On top of a stacker's fixed mast rail we need a piece that takes a lifting eye and a warning lamp. The empty truck weighs 750 kg and hangs from two such eyes, so this one sees 3.7 kN straight up.

- Datum: x = 0 at one edge of the rail, y = 0 at its back, z = 0 at its top end.
- The rail is a channel 121 mm wide and 62 mm deep with 16 mm walls, open toward +y. It has M8 threads at x = 8 and 113, y = 12 and 50.
- The moving mast stage rises past at y = 66. Its rollers run inside the rail, and at full lift come up to 7 mm below the rail's top end.
- Lifting eye: M12 with an 18 mm shank, at (48, 25).
- Lamp: two M5 screws at (80, 45) and (96, 45), each reaching 12 mm down.
- A side wall's inner face is at y = 0 and its top at z = 15; the lamp's foot should sit level with that.
- Yearly need: 300. Dry indoor use.

Lifting the truck bends this piece between the rail's two flanges. The screws are 105 mm apart and the eye stands 40 mm from one pair: 3,700 × 40 × 65 / 105 = 92,000 N mm. Across the eye's hole 50 mm of width is left, so a 15 mm plate sees 49 MPa.

The same 15 mm brings its top level with the side wall and gives the M12 eye one and a quarter diameters of thread. The last 3 mm of the shank end in the channel's open middle, 4 mm above the rollers at full lift.

It is a laser-cut S355 rectangle, 121 × 62 mm, the same as the rail's outline. That keeps it 4 mm away from the moving stage. The M12 and M5 holes are tapped and the four M8 holes are drilled to 9 mm, all in one jig.

The part in CadQuery (millimetres):

```python
"""Far mast cap. The brief's (x, y) lies at (x - 8, 424 - y) here, so against that datum the plate is drawn upside down; all its holes go right through."""

import cadquery as cq

HALF = 430
WALL_T = 6
WALL_IN = HALF - WALL_T
MAST_X = 52.5
CHANNEL_W = 121
CHANNEL_H = 62
MAST_X0, MAST_X1 = MAST_X - CHANNEL_W / 2, MAST_X + CHANNEL_W / 2
CAP_T = 15
EYE_X = 40
EYE_Y = WALL_IN - 25
FREE = {3: 3.4, 4: 4.5, 5: 5.5, 6: 6.6, 8: 9, 10: 11, 12: 13.5, 16: 17.5}

CAP_BOLTS = [(x, y) for x in (MAST_X0 + 8, MAST_X1 - 8) for y in (12, CHANNEL_H - 12)]  # y from the channel's back
LAMP_BOLTS = [(72, 45), (88, 45)]

cap = (
    cq.Workplane("XY")
    .center(MAST_X, WALL_IN - CHANNEL_H / 2)
    .rect(CHANNEL_W, CHANNEL_H)
    .extrude(CAP_T)
    .edges("|Z")
    .fillet(2)
)
for d, spots in ((FREE[8], CAP_BOLTS), (12, [(EYE_X, WALL_IN - EYE_Y)]), (5, LAMP_BOLTS)):
    holes = (
        cq.Workplane("XY")
        .pushPoints([(x, WALL_IN - y) for x, y in spots])
        .circle(d / 2)
        .extrude(CAP_T)
    )
    cap = cap.cut(holes)

result = cap
```
